- A grease-packed gear case has a bolted lid and, in its front face, a 16 mm hole for greasing. One removable cover must close that hole and keep mud out of the joint. 100 a year.
- Datum: the lid's outer face, and the base that the case stands on. Across the front, the lid takes up 0 to 8 and the case 8 to 63. Both are 242 high.
- The greasing hole's centre is 26 across and 115 up.
- M4 threads, 8 deep, are ready in both pieces: at 4 and 58 across, each at 18, 118 and 218 up.
- No pressure, only grease thrown by the gears. Rain outside.
- Lid and case may be a little out of line with each other.

One flat sheet over the whole front covers joint and greasing hole together, so there is no separate plug to lose. It measures 63 x 241.5 mm. The half millimetre is left at the foot, so that it lies flat on the case and doesn't stand on the base.

There is no pressure behind the grease, so 1.5 mm steel sheet held by six screws needs no gasket. Against rain and mud from outside, its whole back is spread with the gears' grease each time it is screwed on. An M4 x 8 screw then has 6.5 mm in the thread and doesn't reach its end.

The holes are 4.5 mm. That gives each screw 0.25 mm all round, enough where the lid sits a little higher or lower than the case. It doesn't help where one front face stands proud of the other: there the sheet bridges the step, and the grease on its back must fill the gap. Corners are rounded to 1.5 mm for the hands that take it off.

Laser-cut DC01 needs no bend. Its edges are only deburred before powder coating, for the hands and because powder runs thin on a sharp edge.

The part in CadQuery (millimetres):

```python
"""Case sheet. x runs across and y up: the lid's outer face is at x = -173, the top of the base at y = 8. The sheet's back is z = 0."""

import cadquery as cq

SHEET = 1.5
PLATE_T = 8
GEAR_CASE_X = -165
GEAR_CASE_T = 55
LIFT_TOP = 250
CASE_SHEET_SCREWS = [(x, z) for x in (GEAR_CASE_X - 4, GEAR_CASE_X + GEAR_CASE_T - 5) for z in (26, 126, 226)]

CASE_BACK = GEAR_CASE_X + GEAR_CASE_T


def make_case_sheet():  # covers the joint of gear case and lid, and the greasing hole
    x0, y0 = GEAR_CASE_X - PLATE_T, PLATE_T + 0.5
    return (
        cq.Workplane("XY")
        .box(CASE_BACK - x0, LIFT_TOP - y0, SHEET, centered=False)
        .translate((x0, y0, 0))
        .edges("|Z")
        .fillet(1.5)
        .cut(cq.Workplane("XY").pushPoints(CASE_SHEET_SCREWS).circle(4.5 / 2).extrude(SHEET))
    )


result = make_case_sheet()
```
